- One of two equal shells that together form the walls of a square vacuum oven chamber.
- Datum: centre of the open mouth; depths run rearward, in mm.
- Inside: 228.6 square for the mouth's rubber gasket, which grips the rim to depth 9. Shelves 223 wide and 279 long stand on the floor and take their heat from it.
- A back wall closes the rear at depth 305. A rib 4.76 thick, which stands 20 out from the walls, clasps the outside at depth 28.
- A flat heater clamp, 150 x 220, sits on each of the four walls.
- The cabinet's mouth, 249 square, must not be touched.
- Full vacuum: 0.101 MPa from outside. Samples at up to 220 °C; walls hotter, up to a 300 °C cut-out.
- Wiped with alcohol; nothing may give off vapour.
- Only one welder is trusted with vacuum seams.
- 1,200 a year.

Vacuum-tight seam is the scarce thing here. Folding each half as a U puts all four corners into bends and leaves two seams of 305 mm along the side walls. Four separate walls would need four.

The seams also lie in the right place. Under vacuum the wall's bending moment at mid-side is half that in the corners.

The sheet is 4.76 mm 304. A long plain wall, taken as a 1 mm strip, sees 0.101 x 233²/12 ÷ (4.76²/6) = 121 MPa in the corners. In 3 mm sheet it would be about 300 MPa, and 304 yields near 205 even when cold. Hot, it yields earlier still, so the corners also rely on the rib and the back wall.

Flat walls let the heaters and the shelves' feet lie against them. The inside corners have a 6 mm radius, easy to wipe. Bare 304 gives off no vapour; the chamber is passivated after welding. Before that, the rim is ground flat across both halves, because the gasket seats on it.

The model, in CadQuery:

```python
"""Chamber half. The lower half; the upper is the same piece turned over. The seams run along the middle of the side walls.
The rim (z = 0) is the gasket's seat: its stock is ground off after welding."""

import cadquery as cq

CHAMBER_L = 305
CHAMBER_IN = 228.6
WALL, WALL_R = 4.76, 6
CHAMBER_OUT = CHAMBER_IN + 2 * WALL


def half_block(wide, radius):
    """Lower half of a square block, with its two bottom edges rounded."""
    return (
        cq.Workplane("XY", origin=(0, -wide / 4, -stock))
        .rect(wide, wide / 2)
        .extrude(CHAMBER_L + stock)
        .edges("|Z and <Y")
        .fillet(radius)
    )


stock = 0

result = half_block(CHAMBER_OUT, WALL_R + WALL).cut(half_block(CHAMBER_IN, WALL_R))
```
